Design the side wall of a small walking robot's torso; one shape serves left and right, 6,000 a year, for a cheap school kit. Measured from the motor shaft (5.4 mm), the wall lies against a gearbox with two M3 bolt holes 20.6 mm up and 8.75 mm either side, a 4 mm pip 11.25 mm up, and strap hooks 5 mm wide and 3 mm high, 34.5 mm up, standing 1.5 mm proud. The strap they hold is up to 10 mm wide, lies flush with the gearbox's sides and runs over the motor's top at 51.8 mm. The front and back walls are 2.5 mm thick, 43 mm apart, with slots 7.7 x 2.7 mm at heights 31.5 and 73. A deck with the same slot, 2.5 mm behind the shaft's line, rests on top at 105. A 2.5 mm shelf with a 7.5 mm tab, also centred 2.5 mm behind, has its underside at 92. A 2 mm shoulder rod crosses at 81 and, in a jam, presses on the wall with up to 24 N.

The wall has to tie motor, shoulder rod and four other plates together, all with cuts at right angles to its face. That suits laser-cut 2.5 mm MDF, 43 mm wide and 105 mm tall.

Five tabs of 7.5 mm, two at the front, two at the back and one on top, fill the neighbours' slots. Each has a 1.8 mm slit in which a 2.3 mm screw can cut its own hold, so no nut is needed.

The bottom edge has a notch 22 mm wide and 14 mm high. It clears the shaft and the pip, whose top is at 13.25 mm. A window 16 mm wide from 27.5 to 39.5 mm clears the strap hooks, and a narrower one continues up to 55 mm to clear the strap.

The rod's hole is 2.3 mm. Even in a jam, 24 N on 2 x 2.5 mm of board is only 5 MPa, so it needs no bush.

CAD program (build123d, mm):

```python
"""Side plate."""

from build123d import *

T = 2.5
TAB_PLAY = 0.2
TAB_H = T - TAB_PLAY
TAB = 7.5
SLIT_W, SLIT_L = 1.8, 8.5
PIVOT_D = 2.3
BOLT_HOLE = 3.2
BOLT_PITCH = 17.5
BOLT_Z = 20.6
SIDE_Y, TOP = 21.5, 105
TAB_Z = (31.5, 73)
SHOULDER = 81
NOTCH_W, NOTCH_Z = 22, 14
STRAP_WINDOW = [(16, 27.5, 39.5), (12.5, 39.5, 55)]  # width, from, to
DECK_Y = 2.5
SHELF_Z = 92
CORNER = (Align.CENTER, Align.MIN)


def tab(length, slit=True):
    """Adds a tab on each current location, pointing along its +y, with the slit for its screw."""
    Rectangle(length, TAB_H, align=CORNER)
    if slit:
        with Locations((0, T - SLIT_L)):
            Rectangle(SLIT_W, SLIT_L, align=CORNER, mode=Mode.SUBTRACT)


def slot(length, rotation=0):
    """Cuts the slot for a tab on each current location."""
    Rectangle(length + TAB_PLAY, T + TAB_PLAY, rotation=rotation, mode=Mode.SUBTRACT)


def both(*points):
    """These points and their mirror images across x = 0."""
    return [(side * x, y) for side in (-1, 1) for x, y in points]


with BuildPart() as side:
    with BuildSketch() as outline:
        Rectangle(2 * SIDE_Y, TOP, align=CORNER)
        fillet(outline.vertices().group_by(Axis.Y)[0], 2)
        Rectangle(NOTCH_W, NOTCH_Z, align=CORNER, mode=Mode.SUBTRACT)
        with Locations(*[Location((way * SIDE_Y, z), -90 * way) for way in (-1, 1) for z in TAB_Z], Location((DECK_Y, TOP))):
            tab(TAB)
        for width, low, high in STRAP_WINDOW:
            with Locations((0, low)):
                Rectangle(width, high - low, align=CORNER, mode=Mode.SUBTRACT)
        with Locations((DECK_Y, SHELF_Z + T / 2)):
            slot(TAB)
        with Locations(*both((BOLT_PITCH / 2, BOLT_Z))):
            Circle(BOLT_HOLE / 2, mode=Mode.SUBTRACT)
        with Locations((0, SHOULDER)):
            Circle(PIVOT_D / 2, mode=Mode.SUBTRACT)
    extrude(amount=T)

result = side.part
```
